Please design the worm for a wheel-steering gear. It drives a bronze wheel of module 2 with 28 teeth, single start, right hand, 40 mm between the axes. The wheel's throat is 60 mm across. The wheel must stay where it is when power is off.

Take the wheel's axis as datum for places along the worm. Two 7201 B bearings, 12 x 32 x 10, have their inner faces at 43 mm either side. The worm goes in through the 32 mm bearing bore. On one side a motor tang, 3.95 thick and up to 8 wide, reaches from 54.5 to 60.5 mm. Steering torque is 29 Nm, 40 at peak, which pushes 1.4 kN along the worm; it turns at up to 140 rpm in grease. We build 20 a year, four to a machine.

With 40 mm centres and a 56 mm wheel, the pitch diameter comes to 24. The lead is 6.28, so the lead angle is atan(6.28 / 75.4) = 4.8°. Friction above about 0.08 holds it. Greased bronze on steel gives about 0.1 at rest, so there is no brake, but holding under jolts is to be tested.

The thread slides under load on bronze, so the worm is 16MnCr5: turned and threaded from bar, case-hardened on the thread and polished on its flanks. The journals are ground for the bearings.

The tip is 28 across and passes the 32 mm bore. Contact can reach over 2 × √(30² − 26²) = 30 mm, so the full thread is 32 long. The necks are 16.5: thinner than the 19 mm root, so the threading tool runs out freely, yet 4.5 larger than the journals, which gives the bearings' inner rings a shoulder against the 1.4 kN thrust. One end runs on to 60 mm and has a slot 4 wide and 6 deep for the tang.

The model, in build123d:

```python
"""Worm."""

import math
from functools import cache
from build123d import *

HOUSING_HALF = 51
WORM_BEARING = (12, 32, 10)
WORM_SEAT = 8
MODULE = 2
WORM_D, WORM_HALF, WORM_NECK_D, WORM_END, TANG = 24, 18, 16.5, 60, (4, 6)
WORM_LEAD = math.pi * MODULE
FLANK = math.tan(math.radians(20))
TIGHT = 0.02


def pair(half, middle=0):
    return (middle - half, middle + half)


def outline(points, radii=()):
    """A polygon; radii rounds its corners, one for each point or one for all."""
    radii = [radii] * len(points) if isinstance(radii, (int, float)) else radii
    with BuildSketch() as sketch:
        with BuildLine():
            Polyline(*points, close=True)
        make_face()
        for point, radius in zip(points, radii):
            if radius:
                fillet(sketch.vertices().sort_by_distance((*point, 0))[0], radius)
    face = sketch.sketch.face()
    return face if face.normal_at().Z > 0 else -face


def half_section(points):
    """The (radius, z) section of a turned piece."""
    return Plane.XZ * outline(points)


def block(xs, ys, zs, mode=Mode.ADD):
    """A box between limits, in the part that is being built."""
    with Locations((sum(xs) / 2, sum(ys) / 2, sum(zs) / 2)):
        Box(abs(xs[1] - xs[0]), abs(ys[1] - ys[0]), abs(zs[1] - zs[0]), mode=mode)


WORM_ROOT_R, WORM_TIP_R = WORM_D / 2 - 1.25 * MODULE, WORM_D / 2 + MODULE
WORM_GAP = WORM_LEAD / 2 - 2.5 * MODULE * FLANK  # the groove's width at its root
WORM_SHOULDER = HOUSING_HALF - WORM_SEAT
WORM_TAIL = -WORM_SHOULDER - WORM_BEARING[2]
JOURNAL_R = (WORM_BEARING[0] + TIGHT / 2) / 2  # k5
WORM_OUTSIDE = [(JOURNAL_R - 0.5, WORM_TAIL), (JOURNAL_R, WORM_TAIL + 0.5), (JOURNAL_R, -WORM_SHOULDER), (WORM_NECK_D / 2, -WORM_SHOULDER),
                (WORM_NECK_D / 2, -WORM_HALF - 2), (WORM_TIP_R, 2 - WORM_HALF),
                (WORM_TIP_R, WORM_HALF - 2), (WORM_NECK_D / 2, WORM_HALF + 2), (WORM_NECK_D / 2, WORM_SHOULDER), (JOURNAL_R, WORM_SHOULDER), (JOURNAL_R, WORM_END - 0.5),
                (JOURNAL_R - 0.5, WORM_END)]


@cache
def make_worm():
    """Single start, right hand; a groove crosses the +x side at z = 0."""
    over = WORM_TIP_R + 0.5
    flare = (over - WORM_ROOT_R) * FLANK
    with BuildPart() as groove:
        sweep(half_section([(WORM_ROOT_R, -WORM_GAP / 2), (over, -WORM_GAP / 2 - flare), (over, WORM_GAP / 2 + flare), (WORM_ROOT_R, WORM_GAP / 2)]),
              Edge.make_helix(WORM_LEAD, WORM_LEAD, WORM_D / 2), is_frenet=True)
    with BuildPart() as part:
        revolve(half_section([(0, WORM_TAIL), *WORM_OUTSIDE, (0, WORM_END)]), Axis.Z)
        for turn in range(-4, 4):
            add(Pos(0, 0, turn * WORM_LEAD) * groove.part, mode=Mode.SUBTRACT)
        block(pair(WORM_D / 2), pair(TANG[0] / 2), (WORM_END - TANG[1], WORM_END), Mode.SUBTRACT)
    return part.part


result = make_worm()
```
